A radiator's top header lies higher than the valve that feeds it. This part bridges the two levels and carries both oil and load.

Take the inlet pipe's axis as datum.
- Below: a level inlet pipe, 88.9 mm outside, with a 76 mm opening in its top, centred on this part.
- Above: a level header, 88.9 × 5 mm, its axis 400 mm up. It runs parallel to the inlet pipe, away from the valve, and its end is cut at 45°.
- Behind: the first panel's mouth, welded to the header, starts 66.8 mm from this part's axis. A welding torch needs 20 mm between them.
- It is the last piece of the frame to go in and slides along the inlet pipe to its place.
- Load at the foot: 5.1 kN along the inlet pipe and 1.3 kNm.
- Oil at up to 105 °C; leak test at 2 bar.
- 1,000 needed each year.

The header's cut end asks for the same pipe here, 88.9 × 5 in S355. It leaves 22 mm for the torch; the next common size, 101.6, would leave 16. With a section modulus of 26,200 mm³, 1.3 kNm gives 50 MPa in the plain pipe, which leaves room for the peaks at the joint.

The top is sawn at 45° to meet the header. As the riser slides along the inlet pipe, this slope closes the mitre and takes up small errors in height.

The foot is milled to a saddle of 44.55 mm radius, 0.1 over the pipe's. Between pipes of equal diameter, a full saddle would run out into thin ears down the sides. I end them blunt, 21 mm above the inlet pipe's axis. The inner edge still comes within 0.3 mm of the pipe there, and the open wedge outside it is filled by the weld.

CAD program (FreeCAD, mm):

```python
"""Riser. Stands on the inlet pipe, whose axis is y."""

import FreeCAD as App
import Part
from FreeCAD import Vector

SHORT_CENTRES, TALL_CENTRES = 2000, 2400
WELD_GAP = 0.1  # between welded parts; the weld beads are left off
PIPE_D, PIPE_WALL = 88.9, 5  # heavy wall, since the filled bank hangs on them
RISER_EAR = 21
LUG_R = 32
LUG_RISE = 38
PIPE_R = PIPE_D / 2
BORE_R = PIPE_R - PIPE_WALL
SADDLE_R = PIPE_R + WELD_GAP
BOTTOM_Z = PIPE_R + LUG_RISE + LUG_R
INLET_Z = BOTTOM_Z + SHORT_CENTRES
TOP_Z = BOTTOM_Z + TALL_CENTRES
RISE = TOP_Z - INLET_Z

base = Vector(0, 0, RISER_EAR)
riser = Part.makeCylinder(PIPE_R, RISE + PIPE_R, base)
riser = riser.cut(Part.makeCylinder(BORE_R, RISE + PIPE_R, base))

# 45 degree mitre at the top
mitre = Part.Face(Part.makePolygon([
    Vector(-PIPE_D, -PIPE_D, RISE + PIPE_D),
    Vector(-PIPE_D, PIPE_D, RISE - PIPE_D),
    Vector(-PIPE_D, PIPE_D, RISE + PIPE_D),
    Vector(-PIPE_D, -PIPE_D, RISE + PIPE_D),
])).extrude(Vector(2 * PIPE_D, 0, 0))
riser = riser.cut(mitre)

# saddle over the inlet pipe
saddle = Part.makeCylinder(SADDLE_R, 2 * PIPE_D, Vector(0, -PIPE_D, 0), Vector(0, 1, 0))
riser = riser.cut(saddle)

result = riser
Part.show(result)
```
